A stamped bracket, 3.04 mm thick, must stay fixed for life to the rear of a lopper's 4.5 mm upper arm. Both are hardened, plated steel with a 6.1 mm hole, and the joint takes the handles' closing blow, at most 4 kN along the faces, in rain and sap. One joint per tool makes 50,000 a year, and neither face has a moving part over the hole.

Nobody needs to undo this joint, so a solid rivet does it with one piece and can't shake loose as a screw could. At 6 mm, even the whole blow gives 4,000 / 28.3 = 141 MPa of shear.

The plates are already hard and plated, so the rivet must be the soft one. I use C10C cold-heading steel, headed in one blow and zinc plated. The head, 10 mm across and 2 mm high, lies behind the bracket and spreads the clamping over the thinner plate. The tail is spun over on the arm to 7.6 mm across and 1.6 mm high. Spinning forms it gradually, without a hammer blow on hardened plates. The 0.1 mm of play in the holes lets the plated shank go in freely.

CAD program (FreeCAD, mm):

```python
"""Bracket rivet. Its head lies behind the bracket; its tail is spun over on the upper arm."""

import math

import FreeCAD as App
import Part
from FreeCAD import Vector

PLATE = 4.5
BRACKET_T = 3.04
BRACKET_RIVET, BRACKET_HEAD_D, BRACKET_HEAD_H = 6, 10, 2
PEEN_D, PEEN_H = 7.6, 1.6


r, under, head, top = BRACKET_RIVET / 2, -BRACKET_T, BRACKET_HEAD_D / 2, PLATE + PEEN_H
bottom, peen = under - BRACKET_HEAD_H, PEEN_D / 2
k = 1 - math.sqrt(0.5)

head_arc = Part.Arc(
    Vector(head - 0.8, 0, bottom),
    Vector(head - 0.8 * k, 0, bottom + 0.8 * k),
    Vector(head, 0, bottom + 0.8),
).toShape()
shank = Part.makePolygon([
    Vector(head, 0, bottom + 0.8),
    Vector(head, 0, under),
    Vector(r, 0, under),
    Vector(r, 0, PLATE),
    Vector(peen, 0, PLATE),
    Vector(peen, 0, top - 1),
])
peen_arc = Part.Arc(
    Vector(peen, 0, top - 1),
    Vector(peen - k, 0, top - k),
    Vector(peen - 1, 0, top),
).toShape()
inner = Part.makePolygon([
    Vector(peen - 1, 0, top),
    Vector(r / 2, 0, top),
    Vector(0, 0, top - 0.8),
    Vector(0, 0, bottom),
    Vector(head - 0.8, 0, bottom),
])

profile = Part.Wire([head_arc] + shank.Edges + [peen_arc] + inner.Edges)
rivet = Part.Face(profile).revolve(Vector(0, 0, 0), Vector(0, 0, 1), 360)

result = rivet
Part.show(result)
```
